Customers bolt their tools to this piece at the end of a robot arm. The tool side must follow ISO 9409-1-50-4-M6: 63 mm spigot, 31.5 H7 recess, four M6 on a 50 mm circle at 45°, and a 6 mm pin hole on that circle at 0°. Put z = 0 on the tool face, arm toward +z.

Behind it, at z = 10.5, sits a force sensor of 56 mm diameter. Six M3 × 10 screws come through the sensor on a 42 mm circle at 20°, 100°, 160°, 200°, 260° and 340°, and reach 5.5 mm into your part.

A fixed housing with a 64 mm bore surrounds it from z = 6.5 on. Nothing rigid may touch that housing, yet splashes must stay out. Load: 51 N·m at worst. 6,000 a year.

The standard fixes the front, so my choices are the depth of the holes, the seat for the sensor and the seal. I turn it from 6061 bar, which gives spigot and recess in one chucking, then drill and tap.

The body is 10.5 mm thick. The M6 threads are 7.5 mm deep and their 5 mm holes end flat, 1 mm short of the back, so no water can follow a screw past the seal. I drill them with a flat-bottomed drill: an ordinary one has a point 1.5 mm long, which would come through. The recess is 6 mm deep and leaves a 4.5 mm floor.

At the back a 3 mm rim centres the sensor. The M3 threads are 6.3 mm deep, enough for the 5.5 mm of screw. At 51 N·m of tilt the most loaded one pulls about 1 kN.

The 63 mm rim stands 0.5 mm clear of the housing. A groove of 61.6 mm diameter and 2 mm width carries a 1.5 mm O-ring, squeezed to 1.2 mm. It seals, and is soft beside the sensor. Anodised.

CAD program (OpenSCAD, mm):

```openscad
// Tool flange. The tool face lies on z = 0.

$fn = 96;
eps = 0.01;

PILOT_PLAY = 0.04;
LEAD_IN = 0.5;
EDGE = 0.3;
PITCH = [[3, 0.5], [6, 1]];

FACE_D = 63;
FACE_THICK = 10.5;
FACE_CIRCLE = 50;
FACE_SCREW = 6;
FACE_THREAD = 7.5;
FACE_ANGLES = [45, 135, 225, 315];
FACE_PIN = 6;
FACE_PIN_DEEP = 6;
FACE_RECESS = 31.5;
FACE_RECESS_DEEP = 6;

SENSOR_D = 56;
SENSOR_CIRCLE = 42;
SENSOR_SCREW = 3;
SENSOR_THREAD = 6.3;
SENSOR_ANGLES = [20, 100, 160, 200, 260, 340];

// O-ring between flange and housing
FACE_GROOVE_D = 61.6;
FACE_GROOVE_Z0 = 8;
FACE_GROOVE_Z1 = 10;

module polar(r, angle, z = 0) {
    rotate(angle) translate([r, 0, z]) children();
}

function drilled_depth(d, thread) = thread + 2 * lookup(d, PITCH);

module drilled(d, depth) {
    translate([0, 0, -depth]) cylinder(d = d, h = depth + eps);
}

// Tapped hole along -Z, with the tap drill's run-out below the thread.
module tapped(d, thread) {
    drilled(d, thread);
    drilled(d - lookup(d, PITCH), drilled_depth(d, thread));
}

module tool_flange_outline() {
    r = FACE_D / 2;
    pilot = (SENSOR_D + PILOT_PLAY) / 2;
    recess = FACE_RECESS / 2;
    top = FACE_THICK + 3;
    polygon([
        [recess, LEAD_IN], [recess + LEAD_IN, 0],
        [r - LEAD_IN, 0], [r, LEAD_IN],
        [r, top - LEAD_IN], [r - LEAD_IN, top],
        [pilot + EDGE, top], [pilot, top - EDGE],
        [pilot, FACE_THICK], [0, FACE_THICK],
        [0, FACE_RECESS_DEEP], [recess, FACE_RECESS_DEEP]
    ]);
}

module flange() {
    difference() {
        rotate_extrude($fn = 192) difference() {
            tool_flange_outline();
            translate([FACE_GROOVE_D / 2, FACE_GROOVE_Z0])
                square([(FACE_D + 1 - FACE_GROOVE_D) / 2, FACE_GROOVE_Z1 - FACE_GROOVE_Z0]);
        }

        // blind, so that nothing gets in past the O-ring
        for (a = FACE_ANGLES)
            polar(FACE_CIRCLE / 2, a) rotate([180, 0, 0]) tapped(FACE_SCREW, FACE_THREAD);

        polar(FACE_CIRCLE / 2, 0) rotate([180, 0, 0]) drilled(FACE_PIN, FACE_PIN_DEEP);

        for (a = concat(FACE_ANGLES, [0]))
            polar(FACE_CIRCLE / 2, a, -eps)
                cylinder(r1 = FACE_SCREW / 2 + LEAD_IN + eps, r2 = FACE_SCREW / 2 - LEAD_IN, h = 2 * LEAD_IN + eps);

        for (a = SENSOR_ANGLES)
            polar(SENSOR_CIRCLE / 2, a, FACE_THICK) tapped(SENSOR_SCREW, SENSOR_THREAD);
    }
}

flange();
```
